This part plugs the open rear end of a polystyrene shell that slides in a rocket's 33.0 mm tube, and it anchors the recovery cords. The shell's rim is the datum: 32.8 mm outside, 31.1 mm in bore, the bore narrowing inwards by 0.6 degrees a side. The part is cemented in and must not touch the sliding tube. Behind the rim, towards the parachute, 10 mm are free; inside the shell there is ample room. A bought screw eye goes into the centre from behind, 2 mm in diameter with 8.4 mm of wood thread including its point. The cords snatch it backwards with 20 N, and the ejection gas presses forwards with 1 bar. One for each rocket, 2,000 a year.

To cement well to a polystyrene shell, the plug is moulded in HIPS too. A flat disc would bend under a central pull, so I make it a shallow cone, 5 mm high, pointing back towards the cords. It carries the 20 N out to the rim mainly as tension in its 0.9 mm wall: about 7 MPa beside the boss, well below what HIPS bears.

A spigot 31.0 mm in diameter and 3 mm long fits the bore with 0.1 mm of play and has the same draft. The flange bears on the rim, so the gas presses the joint shut. At 32.2 mm in diameter it stays 0.4 mm a side clear of the tube.

The boss is 4 mm in diameter and 6 mm long, with a 1.6 mm pilot right through, cored by a pin from each mould half. It holds the full thread, and only the screw's point comes out inside.

The part in CadQuery (millimetres):

```python
"""Reducer base. Its flange lies on the reducer's rim at z = 0; the dome carries the screw eye's pull out to the spigot."""

import math
import cadquery as cq

SHOULDER_PLAY = 0.2  # on a moulded shoulder in its tube
BODY_BORE = 33
WALL, SHOULDER_WALL, FLOOR = 0.8, 0.85, 0.9
DRAFT, INSIDE_R = 0.6, 0.4
BASE_DOME, BASE_SPIGOT, BASE_PLAY = 5, 3, 0.1  # the base that shuts the lower reducer against the gas
BASE_INSET = 0.3  # its edge stays clear of the main tube
BOSS_D, BOSS_L, PILOT_D = 4, 6, 1.6  # for the screw eye
SLIDE_D = BODY_BORE - SHOULDER_PLAY
SLOPE = math.tan(math.radians(DRAFT))
MOUTH_R = SLIDE_D / 2 - SHOULDER_WALL

flange, spigot, boss = SLIDE_D / 2 - BASE_INSET, MOUTH_R - BASE_PLAY / 2, BOSS_D / 2
lean, foot = BASE_SPIGOT * SLOPE, BASE_DOME - BOSS_L
mouth = spigot - lean - SHOULDER_WALL
roots = [(boss + BOSS_L * SLOPE, BASE_DOME - FLOOR), (mouth - lean, WALL / 2)]
inner, outer = [cq.selectors.NearestToPointSelector((x, y, 0)) for x, y in roots]

section = (
    cq.Sketch()
    .polygon([
        (0, BASE_DOME), (0, foot), (boss, foot), *roots, (mouth, -BASE_SPIGOT), (spigot - lean, -BASE_SPIGOT),
        (spigot, 0), (flange, 0), (flange, FLOOR), (boss, BASE_DOME), (0, BASE_DOME),
    ])
    .vertices(inner + outer)
    .fillet(INSIDE_R)
)

result = (
    cq.Workplane("XZ")
    .placeSketch(section)
    .revolve(360, (0, 0, 0), (0, 1, 0))
    .faces(">Z")
    .workplane(origin=(0, 0, 0))
    .hole(PILOT_D)
)
```
